A belt-drive motor in a robot's shoulder needs a mount that also sets the belt's tension. The motor has a 42 mm square body, a 22 mm centring boss 2 mm high, and M3 threads 6 mm deep on a 31 mm square. Four fixed standoffs, 7 mm across flats and tapped M4, stand on the other side, at ±26 mm across the belt and ±16 mm along it from the motor's axis. The belt runs at a nominal centre distance of 102.5 mm and has to be laid on slack; it pulls with up to 100 N. The M4 screws are tightened from the motor's side with the motor in place. Ten a year, indoors.

The plate slides with the motor, so the adjustment lies in its four standoff holes. They are slots 4.5 mm wide with 4 mm of travel along the belt, which lets the centre distance run from 100.5 to 104.5 mm.

It is cut from 4 mm aluminium, 62 × 52 mm, with 5 mm corners. An 8 mm M3 screw then enters the motor by 4 mm and doesn't bottom in its 6 mm thread. The central hole is 22.4 mm and clears the boss.

With the standoffs 26 mm out, the 7 mm heads of the M4 screws pass the motor's flank by 1.5 mm and can be reached with a key. Laser cutting gives outline, slots and centre hole in one pass; the motor's four 3.4 mm holes are drilled in a jig.

CAD program (CadQuery, mm):

```python
"""Motor plate. Its slots let the belt be tensioned."""

import cadquery as cq

CLEAR = {2: 2.4, 2.2: 2.6, 2.5: 2.9, 2.9: 3.3, 3: 3.4, 3.5: 4, 4: 4.5, 5: 5.5, 6: 6.6, 8: 9, 10: 11}  # clearance holes
MOTOR_HOLES = 15.5
MOTOR_PLATE_T = 4
MOTOR_POSTS = (26, 16)

plate = (
    cq.Workplane("XY")
    .box(2 * MOTOR_POSTS[0] + 10, 2 * MOTOR_POSTS[1] + 20, MOTOR_PLATE_T, centered=(True, True, False))
    .edges("|Z")
    .fillet(5)
    .faces(">Z")
    .workplane(origin=(0, 0, MOTOR_PLATE_T))
    .hole(2 * 11.2)
    .rarray(2 * MOTOR_POSTS[0], 2 * MOTOR_POSTS[1], 2, 2)
    .slot2D(4 + CLEAR[4], CLEAR[4], 90)
    .cutThruAll()
    .rarray(2 * MOTOR_HOLES, 2 * MOTOR_HOLES, 2, 2)
    .hole(CLEAR[3])
)

result = plate
```
